- Job: protect cables and hoses from the steel tube through which they rise in a robot's base.
- The tube has a 102 mm bore, is 212 mm long and 110 mm outside. Its upper end is the datum.
- Fourteen lines, the thickest 19 mm, need at least 90 mm clear.
- They twist by 170 degrees each way and rub on the wall and over both ends, three shifts a day.
- It goes in from above after the tube is fitted, and must neither drop nor turn with the cables.
- 5 to 50 °C; dry, with some dust.
- Quantity: 3,000 a year.

Cables that rub all day want a smooth, slippery wall, so this is acetal, turned from tube stock. The bore is 94 mm.

Most of the outside is 101.7 mm, which slides down the 102 mm tube freely. Only the top 30 mm is larger, at 102.09 mm, and grips at 20 °C. Pressing the whole length would make it hard to fit and gain nothing. A flange 112 mm across and 5 mm thick rests on the tube's end, covers its steel edge and keeps the liner from dropping.

Below the flange it is 216 mm long, so the lower end stands 4 mm out of the tube and covers that edge too. Chamfers of 1.5 mm at both ends of the bore ease the cables round the corners.

With the press fit alone, the liner could turn with the cables in the cold. On this diameter acetal shrinks about 0.01 mm per degree more than steel, so the 0.09 mm of interference is gone at 11 °C, and at 5 °C the liner is 0.06 mm loose. At 50 °C the interference is 0.39 mm, and what creeps away there loosens it further. So two tongues under the flange, 7.8 mm wide, 2.8 mm deep and 109 mm across, keep it from turning. They are milled from a collar that is left in turning. The tube's designer is asked for two slots for them, opposite each other through the wall of its upper end, 8 mm wide and 3 mm deep, with no burrs. The slots must stay less than 4 mm deep, as a shaft seal sits round the tube below that.

CAD program (OpenSCAD, mm):

```openscad
// Cable liner. It stands on z = 0 with its flange up; the tube's upper end, the brief's datum, is at z = 216.

$fn = 192;
eps = 0.01;

cable_way = 110;  // outside diameter of the steel tube

// The liner keeps the cables off the steel: steps of [diameter, length] from z = 0
body = [cable_way - 8.3, 186];
seat = [cable_way - 7.91, 30];
flange = [cable_way + 2, 5];
bore = cable_way - 16;
chamfer = 1.5;

// Tongues; in slots of the tube's end, 8 wide and 3 deep, they keep the liner from turning
width = 7.8;
depth = 2.8;
across = cable_way - 1;

top = body[1] + seat[1];  // the flange's underside
length = top + flange[1];


module liner() {
    rotate_extrude()
        polygon([
            // outside
            [body[0] / 2 - chamfer, 0],
            [body[0] / 2, chamfer],
            [body[0] / 2, body[1]],
            [seat[0] / 2, body[1]],
            [seat[0] / 2, top],
            [flange[0] / 2 - chamfer, top],
            [flange[0] / 2, top + chamfer],
            [flange[0] / 2, length - chamfer],
            [flange[0] / 2 - chamfer, length],
            // inside
            [bore / 2 + chamfer, length],
            [bore / 2, length - chamfer],
            [bore / 2, chamfer],
            [bore / 2 + chamfer, 0]
        ]);
}


module tongue() {
    translate([0, 0, top - depth])
        linear_extrude(depth + eps)  // runs into the flange
            intersection() {
                circle(d = across);
                translate([bore / 2 + 2, -width / 2])  // from within the liner's wall
                    square([10, width]);
            }
}


union() {
    liner();
    for (turn = [90, 270])
        rotate([0, 0, turn])
            tongue();
}
```
